The battery of an outdoor instrument slides into a box, and this door closes it against rain. Zero is the middle of the box's rim; x points to the hinge, y outward.

The rim measures 76.8 × 46.8 mm with 3.5 mm corners. A 3 mm foam frame, bonded to the door, must be squeezed to 2 mm on it; the foam also holds the battery in, with 13 N on about 320 mm² of its edge. With the rim's 360 mm², squeezed as hard, it pushes the door out with 13 × 680 / 320 = 28 N.

The hinge's axis is upright at x 43.1, y 3.2. Its two lugs stand 24.3 mm apart, and a 2 mm pin reaches 6 mm inward from each end of the hinge. At x −43.5 a bought quarter-turn stud passes the door: 4 mm thick, with a cross pin 5 × 1.4 mm, and a retaining ring 2.5 mm under its head.

There are 25 mm of room outward. Users wear gloves and may drop it open at −10 °C. 3,000 a year.

The foam must stay squeezed between hinge and latch, 86.6 mm apart. A flat 2.4 mm plate under 28 N spread evenly would bow 5 × 28 × 86.6³ / (384 × 2,200 × 54) = 2.0 mm, twice the 1 mm of squeeze. So the door is domed: its middle rises to 15.5 mm with a wall of 2.2 mm on top and about 2.4 to 3 mm on the slopes, which stiffens it without a thick, slow-cooling plate.

PC-ABS, injection moulded, takes knocks in the cold and forms dome, hinge and latch tab at once.

The inner face stands 2 mm off the rim, as the foam asks. Round it, the edge stays flat and 2.4 mm thick, so the stud's retaining ring fits behind it at the latch. A tab carries the stud in a 4.25 mm hole, with a slot through which its cross pin goes in.

The hinge's knuckle is 24 mm long, a little over 0.1 mm clear of each lug. Two 2.2 mm holes, drilled 6.5 mm deep from the ends, save the mould its slides.

The model, in CadQuery:

```python
"""Battery door. The middle of the box's rim, the brief's zero, is at (0, 90, 53.2) here."""

import math
import cadquery as cq

BAY_Z = 53.2
BAY_W = 75.4
BAY_H = 45.4
BAY_RIM = 0.7
DOOR_Y = 92
DOOR_T = 2.4
BULGE_Y = 105.5
DOOR_HINGE = (43.1, 93.2)
KNUCKLE = 24
LATCH_X = -43.5
LATCH_D = 4
LATCH_PIN = (1.4, 5)


def upright(y, x=0):
    """The workplane across y, facing +y, with z and x as its axes."""
    return cq.Workplane("ZX", origin=(x, y, BAY_Z))


def box(w, h, r):
    return cq.Sketch().rect(h, w).vertices().fillet(r)


def blend(plane, lower, upper, length):
    return plane.placeSketch(lower, upper.moved(cq.Location((0, 0, length)))).loft(ruled=True)


def plate(w, h, r, x=0, draft=3):
    """A rounded plate of the door's thickness, narrowing by the draft."""
    by = DOOR_T * math.tan(math.radians(draft))
    return blend(upright(DOOR_Y, x), box(w, h, r), box(w - 2 * by, h - 2 * by, r - by), DOOR_T)


def bulge(t):
    """The door's dome, which stiffens it."""
    y = DOOR_Y + DOOR_T - 0.2 - 1.1 * t
    lower = box(BAY_W - 5 - 1.8 * t, BAY_H - 4.4 - 1.8 * t, 5 - t)
    upper = box(44 - t, 34 - 1.8 * t, 5 - t)
    dome = blend(upright(y), lower, upper, BULGE_Y - t - y)
    return dome.faces(">Y").edges().fillet(3.5 - t)


half = BAY_W / 2 + BAY_RIM
hinge_x, hinge_y = DOOR_HINGE

knuckle = (
    cq.Workplane("XY", origin=(0, 0, BAY_Z - KNUCKLE / 2))
    .moveTo(half - 3, DOOR_Y)
    .lineTo(hinge_x - 1.8, DOOR_Y)
    .lineTo(hinge_x - 1.2, hinge_y - 2.2)
    .lineTo(hinge_x + 0.2, hinge_y - 2.2)
    .tangentArcPoint((2, 2))
    .lineTo(hinge_x + 2.2, hinge_y + 0.2)
    .tangentArcPoint((-2, 2))
    .lineTo(hinge_x - 2, hinge_y + 2.2)
    .lineTo(half - 3, DOOR_Y + DOOR_T)
    .close()
    .extrude(KNUCKLE)
)

latch_hole = (
    upright(DOOR_Y - 1, LATCH_X)
    .circle((LATCH_D + 0.25) / 2)
    .extrude(5)
    .union(upright(DOOR_Y - 1, LATCH_X).rect(LATCH_PIN[0] + 0.5, LATCH_PIN[1] + 0.5).extrude(5))
)

# A drilled hole with its point.
pin_hole = (
    cq.Workplane("XZ", origin=(hinge_x, hinge_y, BAY_Z - KNUCKLE / 2))
    .polyline([(0, -0.01), (1.1, -0.01), (1.1, 6.5), (0, 6.5 + 0.3 * 2.2)])
    .close()
    .revolve(360, (0, 0), (0, 1))
)

door = (
    plate(2 * half, BAY_H + 2 * BAY_RIM, 3.5)
    .union(plate(17, 13, 5, LATCH_X + 2.5))
    .union(knuckle)
    .union(bulge(0))
    .cut(bulge(2.2))
    .cut(latch_hole)
    .cut(pin_hole)
    .cut(pin_hole.mirror("XY", (0, 0, BAY_Z)))
)

result = door
```
